This panel closes one side of a manipulator's turning housing and keeps hands off the arm inside. Datum: x forward from the slew axis, z up from the housing's underside, in mm.

Neighbouring covers and cap set the edge: (-335, 0), (167, 0), (286, 1107), (204, 1442), (-335, 1442). The cap's bends have radius 45 at top front and 30 at top back.

M5 threads wait behind at (-157, 6.4), (-8, 6.4), (160, 41), (229, 685), (-323.5, 40), (-323.5, 573), (198, 1383), and at z 1423 with x -285, -150, 0, 146.

A valve cabinet outside bolts through to the frame, on spacers, by M8 at x -40 and 115, z 70 and 410. Its lines need 33 mm at (20, 195), (20, 360), (75, 195) and 38 mm at (65, 295).

One fitter lifts it. Indoors; 40 a year.

The panel guards and hides; the cabinet's weight goes through its bolts and spacers into the frame. Flat S235 sheet is enough, laser-cut with every hole in one pass and then painted. No folds are needed, because eleven screws around the edge hold it against the parts behind.

I take 1.5 mm. The area is about 0.82 m², so it weighs 0.82 × 1.52 × 7.85 = 9.8 kg, and one fitter can hold it up while starting the screws. At 3 mm it would be nearly 20 kg.

The top corners repeat the cap's 45 and 30 mm radii, so the edges run together. The lower corners are rounded to 15 mm, and the front's blunt corner to 150 mm.

Screw holes are 6 mm for M5, to forgive the welded frame. The four cabinet bolts get 9 mm holes, and the four line openings are cut to the sizes asked.

The part in CadQuery (millimetres):

```python
"""Far cover, drawn flat: x is the brief's x, and y is the brief's z plus 2155, since heights here count from the shop floor."""

import math
import cadquery as cq

SKIN = 1.52
PLATE_13 = 12.7
CLEAR = {4: 4.5, 5: 5.5, 6: 6.6, 8: 9, 10: 11, 12: 13.5, 16: 17.5, 20: 22, 24: 26}
GLAND_BIG = 25
FLOOR_Z = 2155
HOUSE_BACK, HOUSE_TOP = -335, 3597
HOUSE_CHIN, HOUSE_BROW, HOUSE_NOSE = 167, 204, (286, 3262)
BROW_R, NAPE_R = 45, 30
COVER_BAR = (20, 30)
BAR_HOLE_OFF = 7
COVER_FROM, FRONT_COVER, BACK_COVER, BAR_INSET = 13, 675, 560, 20
CAP_SIDE_SCREWS = [(-285, 3578), (-150, 3578), (0, 3578), (146, 3578), (198, 3538)]
FLOOR_SIDE_SCREWS = [(x, FLOOR_Z + PLATE_13 / 2) for x in (-157, -8)]
FRONT_LEAN = math.degrees(math.atan2(HOUSE_NOSE[0] - HOUSE_CHIN, HOUSE_NOSE[1] - FLOOR_Z))
CABINET_AT = (-10, 2395)
CABINET_SCREWS = [(u, v) for u in (30, -125) for v in (-170, 170)]
CABINET_WAYS = [(-30, -45, 20), (-30, 120, 20), (-85, -45, 20), (-75, 55, GLAND_BIG)]  # supply, lift line, brake and pilot lines, conduit
WAY_ROOM = 13
FRONT_FACE = cq.Location((HOUSE_CHIN, 0, FLOOR_Z), (0, 1, 0), FRONT_LEAN)
BACK_FACE = cq.Location((HOUSE_BACK, 0, FLOOR_Z), (0, 0, 1), 180)
COVER_BARS = [face * cq.Location((-SKIN - COVER_BAR[0] / 2, 0, z)) for face, long in ((FRONT_FACE, FRONT_COVER), (BACK_FACE, BACK_COVER))
              for z in (COVER_FROM + BAR_INSET, COVER_FROM + long - BAR_HOLE_OFF)]
BAR_SIDE_SCREWS = [(x, z) for x, _, z in ((bar * cq.Location((0, 0, BAR_HOLE_OFF))).toTuple()[0] for bar in COVER_BARS)]
SIDE_SCREWS = CAP_SIDE_SCREWS + FLOOR_SIDE_SCREWS + BAR_SIDE_SCREWS
CABINET_POSTS = [(CABINET_AT[0] - u, CABINET_AT[1] + v) for u, v in CABINET_SCREWS]


def outline(points):
    """A sketch through corners (x, y, radius)."""
    corners = [p[:2] for p in points]
    sketch = cq.Sketch().polygon(corners + corners[:1])
    for x, y, radius in points:
        if radius:
            sketch.reset().vertices(cq.selectors.NearestToPointSelector((x, y, 0))).fillet(radius)
    return sketch.reset()


def holes(spots, d):
    """Round holes, as plugs to cut from the cover."""
    return cq.Workplane("XY").pushPoints(spots).circle(d / 2).extrude(SKIN)


def make_far_cover():
    shape = [(HOUSE_BACK, FLOOR_Z, 15), (HOUSE_CHIN, FLOOR_Z, 15), (*HOUSE_NOSE, 150), (HOUSE_BROW, HOUSE_TOP, BROW_R), (HOUSE_BACK, HOUSE_TOP, NAPE_R)]
    cover = (
        cq.Workplane("XY")
        .placeSketch(outline(shape))
        .extrude(SKIN)
        .cut(holes(SIDE_SCREWS, CLEAR[5] + 0.5))
        .cut(holes(CABINET_POSTS, CLEAR[8]))
    )
    for u, v, d in CABINET_WAYS:
        cover = cover.cut(holes([(CABINET_AT[0] - u, CABINET_AT[1] + v)], d + WAY_ROOM))
    return cover


result = make_far_cover()
```
